- Closes the lower back of a delivery robot, over a panel of units that stay on the robot.
- Datum: centre line x = 0, floor z = 0; y rearwards from the axle.
- It covers z 30 to 261 between side walls at x ±221.6, from y 236 back. The unit panel's flat face is at y 272.3, with M4 nuts at x ±135, z 122 and 190.
- Collars that come through (x, z): 23 mm at (−90, 155); 20 at (90, 155); 17.3 at (−58, 182); 22 at (±165, 155); 16 at (±55, 122).
- A fan of 57 mm bore blows through at (0, 155).
- A charging block, 90 × 50.8 mm, centred at z 70, reaches y 275.
- It gets bumped against walls and docks.
- Wanted: 300 a year.

This is a shallow tray with a flat back and many openings, so it is vacuum-formed and the openings are routed afterwards. It is drawn about 40 mm deep, so I start from 3.5 mm ABS to keep about 2.7. The dark sheet is left unpainted, which hides scuffs at a height where carts and docks rub.

The inner face lies flat on the unit panel, and four screws hold it there. Sides have 4 degrees of draft and the back edge a 24 mm radius, which also takes the knocks better than a sharp corner.

One 26 mm hole size serves the switch, socket, breaker and sonars, with at least 1.5 mm around the largest collar; the two receivers get 19 mm. The charging block has 1.5 mm all round. Five slots of 56 × 5 mm let the air through. The bottom is open.

CAD program (build123d, mm):

```python
"""Tail cover."""

import math
from functools import cache
from build123d import *

SKIN = 2.7  # formed covers, from 3 mm sheet; the deeper tail cover from 3.5
FORM_DRAFT = 4
SEAM = 0.6
M4_CLEAR = 4.5
HEM_Z = 30  # lower edge of the covers
TAIL_Y = 275
BACK_RIM_Y = 236
TAIL_TOP = 261
INNER_X = 221  # covers and sills between the side walls
CHASSIS_Z = 96  # the castors' height
TAIL_SCREWS = [(135, 122), (135, 190)]
FAN_Z = 155
SWITCH_AT = (-90, 155)
SOCKET_AT = (90, 155)
ISOLATOR_AT = (-58, 182)
SONAR_AT = (165, 155)
BEACON_AT = (55, 122)
DOCK, DOCK_TOP = (90, 12.7, 50.8), CHASSIS_Z - SEAM
X, Y, Z = Vector(1, 0, 0), Vector(0, 1, 0), Vector(0, 0, 1)
CUT, KEEP = Mode.SUBTRACT, Mode.INTERSECT
FAR = 1200
ALL = (-FAR, FAR)


def about(half, middle=0):
    return middle - half, middle + half


def pair(*points):
    """Each point on the right, then on the left."""
    return [(side * x, *rest) for side in (1, -1) for x, *rest in points]


def outline(corners, inset=0):
    """A face through corners (u, v, radius)."""
    with BuildSketch() as sketch:
        with BuildLine():
            Polyline([c[:2] for c in corners], close=True)
        make_face()
        for u, v, radius in corners:
            if radius:
                fillet(sketch.vertices().sort_by_distance((u, v, 0))[0], radius)
        if inset:
            offset(amount=-inset, kind=Kind.INTERSECTION)
    return sketch.face()


def pad(u, v, radius, inset=0):
    return outline([(u[0], v[0], radius), (u[1], v[0], radius), (u[1], v[1], radius), (u[0], v[1], radius)], inset)


def slot(at, length, width, turn=0):
    with BuildSketch() as sketch:
        with Locations(at):
            SlotOverall(length, width, rotation=turn)
    return sketch.face()


def prism(face, axis, span, mode=Mode.ADD, taper=0):
    """Extrudes a face drawn in (y, z), (x, z) or (x, y) along "x", "y" or "z"."""
    plane, way = {"x": (Plane.YZ, X), "y": (Plane.XZ, Y), "z": (Plane.XY, Z)}[axis]
    placed, way = Pos(way * span[0]) * (plane * face), way * math.copysign(1, span[1] - span[0])
    extrude(placed if placed.normal_at().dot(way) > 0 else -placed, abs(span[1] - span[0]), taper=taper, mode=mode)


def box(x, y, z, mode=Mode.ADD):
    with Locations((sum(x) / 2, sum(y) / 2, sum(z) / 2)):
        Box(abs(x[1] - x[0]), abs(y[1] - y[0]), abs(z[1] - z[0]), mode=mode)


def rod(d, span, at=((0, 0),), axis="z", mode=Mode.ADD):
    """Cylinders along an axis, at points in the other two coordinates."""
    mid = sum(span) / 2
    places = {"x": lambda u, v: Pos(mid, u, v) * Rot(0, 90, 0), "y": lambda u, v: Pos(u, mid, v) * Rot(90, 0, 0), "z": lambda u, v: Pos(u, v, mid)}
    with Locations(*[places[axis](u, v) for u, v in at]):
        Cylinder(d / 2, abs(span[1] - span[0]), mode=mode)


def holes(d, at=((0, 0),), span=ALL, axis="z"):
    rod(d, span, at, axis, CUT)


@cache
def tail_body(depth):
    with BuildPart() as body:
        prism(pad(about(INNER_X + 0.5), (HEM_Z - 40, TAIL_TOP + 0.5), 34, depth), "y", (BACK_RIM_Y - 10, TAIL_Y - depth), taper=FORM_DRAFT)
        fillet(body.edges().group_by(Axis.Y)[-1], 24 - depth)
    return body.part


def tail_openings():
    vents = [slot((0, FAN_Z + 10 * k), 56, 5) for k in range(-2, 3)]
    dock = pad(about(DOCK[0] / 2 + 1.5), about(DOCK[2] / 2 + 1.5, DOCK_TOP - DOCK[2] / 2), 3)
    rounds = {26: [SWITCH_AT, SOCKET_AT, ISOLATOR_AT, *pair(SONAR_AT)], 19: pair(BEACON_AT), M4_CLEAR: pair(*TAIL_SCREWS)}
    return [*vents, dock], [(x, z, d) for d, places in rounds.items() for x, z in places]


body = tail_body
heights = (HEM_Z, FAR)
openings = tail_openings()

slots, rounds = openings
with BuildPart() as cover:
    add(body(0))
    box(ALL, (BACK_RIM_Y, FAR), heights, KEEP)
    add(body(SKIN), mode=CUT)
    extrude([Plane.XZ * face for face in slots], FAR, dir=Y, mode=CUT)
    for x, z, d in rounds:
        holes(d, [(x, z)], axis="y")

result = cover.part
```
